A 1.1 kg household device stands on four of these feet, which must also grip a smooth table so that a pet can't tip it.

Requirements, with heights from the table:
- The device's floor panel is 3.4 mm thick, with its underside at 3 mm and a round hole of 6 mm for each foot.
- The foot goes in by hand from below, while the panel's top is still open and within reach, and stays in when the device is pulled off the table.
- Above the panel there is room for 6 mm around the hole's axis and 9 mm of height.
- Each foot carries up to 50 N down, and should hold at least 5 N upward on a smooth, clean surface.
- Dry rooms; it must not mark furniture.
- 200,000 a year.

Grip and fastening both call for something soft, so the foot is one silicone moulding with no separate screw or clip.

The cup is 17 mm across with a thin 0.4 mm lip. Its hollow is 1.5 mm deep and 14.6 mm wide, 167 mm². At half a vacuum that holds 167 x 0.05 = 8 N.

Above the lip the cup tapers to a 10 mm shoulder under the panel. Around the 6 mm neck this leaves 50 mm², so 50 N presses with 1 MPa. The rubber will squash visibly under that load and come back.

The neck fills the hole without play. The head is 8.6 mm across, which leaves 1.3 mm behind the panel all round. It tapers to 4.6 mm at its tip, so that it can be started in the hole. The head alone can't be pulled through: it is 3 mm long and the panel 3.4 mm thick, so nothing stands out above to take hold of, and a push from below only swells the rubber in the hole. The tip therefore has a tail 4 mm thick and 15 mm long. With the head started in the hole, about 12 mm of the tail shows above the panel to pull on. It is cut off at the head afterwards, because head and tail together stand 18 mm high and there is room for 9 mm. The head is soft enough to be stripped from a simple mould parted at the lip.

CAD program (build123d, mm):

```python
"""Suction cup."""

from build123d import *

CUP_H = 3
PLINTH_FLOOR = 3.4
CUP_D = 17
CUP_TOP_D = 10
CUP_LIP = 0.4
CUP_NECK, CUP_HEAD, CUP_HEAD_H = 6, 8.6, 3  # mushroom head
CUP_TAIL, CUP_TAIL_L = 4, 15  # pulls the head through the panel, and is then cut off at the head


def outline(points, radius=0, grow=0):
    with BuildSketch() as sketch:
        with BuildLine():
            Polyline(*points, close=True)
        make_face()
        if grow:
            offset(amount=grow, kind=Kind.INTERSECTION)
        if radius:
            fillet(sketch.vertices(), radius)
    return sketch.sketch


def turned(profile, mode=Mode.ADD):
    """Revolves (radius, z) points about z."""
    revolve(Plane.XZ * outline(profile), Axis.Z, mode=mode)


neck = CUP_H + PLINTH_FLOOR
with BuildPart() as cup:
    turned([(0, 1.5), (3, 1.4), (CUP_D / 2 - 1.2, 0), (CUP_D / 2, 0), (CUP_D / 2, CUP_LIP), (CUP_TOP_D / 2, CUP_H), (CUP_NECK / 2, CUP_H),
            (CUP_NECK / 2, neck), (CUP_HEAD / 2, neck), (CUP_HEAD / 2, neck + 0.6), (CUP_NECK / 2 - 0.7, neck + CUP_HEAD_H),
            (CUP_TAIL / 2, neck + CUP_HEAD_H), (CUP_TAIL / 2, neck + CUP_HEAD_H + CUP_TAIL_L), (0, neck + CUP_HEAD_H + CUP_TAIL_L)])

result = cup.part
```
